Where a 12.7 mm rocking shaft comes up through the floor of a wash tub, this piece keeps the water from running down to the drive below. The tub is HDPE with a 3 mm floor. Heights count from the floor's upper face. If the drain blocks, water can stand 31 high. A splash cap sits on the shaft: its skirt is 28 across inside and 34 outside, its lower edge is at 44 and its roof at 54. The shaft must not touch the piece. Deionised water and spray surround it. 80 are needed a year.

A tube round the shaft, with its rim under the cap, makes a path that water would have to climb. The rim is at 52: 21 above the highest standing water, 8 up inside the skirt, and 2 below the cap's roof.

The bore of 15 leaves 1.15 all round the shaft. Outside, 25 leaves 1.5 to the skirt, enough for the cap to turn freely, and gives a 5 mm wall that is thick enough to weld.

The foot steps down to 21 for the thickness of the floor. This spigot sits in a hole in the tub, centres the pipe, and leaves a shoulder on the floor for the weld.

HDPE is the tub's own material, so a hot-gas weld seals it without glue or gasket. At 80 a year it is turned and bored from rod in one chucking and parted off; a mould would not pay.

CAD program (build123d, mm):

```python
"""Jet standpipe. z = 0 is the underside of the tub's floor, so heights here are 3 more than those from its upper face."""

from build123d import *

AXES = {"X": (1, 0, 0), "Y": (0, 1, 0), "Z": (0, 0, 1)}
CHAMBER_T = 3
QUILL_D = 38


def circles(d, centres=((0, 0),)):
    with BuildSketch() as sketch:
        with Locations(*centres):
            Circle(d / 2)
    return sketch.sketch


def pad(sketch, axis, span, mode=Mode.ADD):
    plane = {"X": Plane.YZ.offset(span[0]), "Y": Plane.XZ.offset(-span[0]), "Z": Plane.XY.offset(span[0])}[axis]
    extrude(plane * sketch, span[1] - span[0], dir=AXES[axis], mode=mode)


def pocket(sketch, axis, span):
    pad(sketch, axis, span, Mode.SUBTRACT)


def boss(d, span, centres=((0, 0),), axis="Z"):
    pad(circles(d, centres), axis, span)


def drill(d, span, centres=((0, 0),), axis="Z"):
    pocket(circles(d, centres), axis, span)


STANDPIPE_BORE = {"quill": QUILL_D + 2, "column": 28, "jet": 15}
STANDPIPE_H = {"quill": 34, "column": 70, "jet": 55}
name = "jet"

bore, height = STANDPIPE_BORE[name], STANDPIPE_H[name]
with BuildPart() as part:
    boss(bore + 6, (0, CHAMBER_T))
    boss(bore + 10, (CHAMBER_T, height))
    drill(bore, (0, height))

result = part.part
```
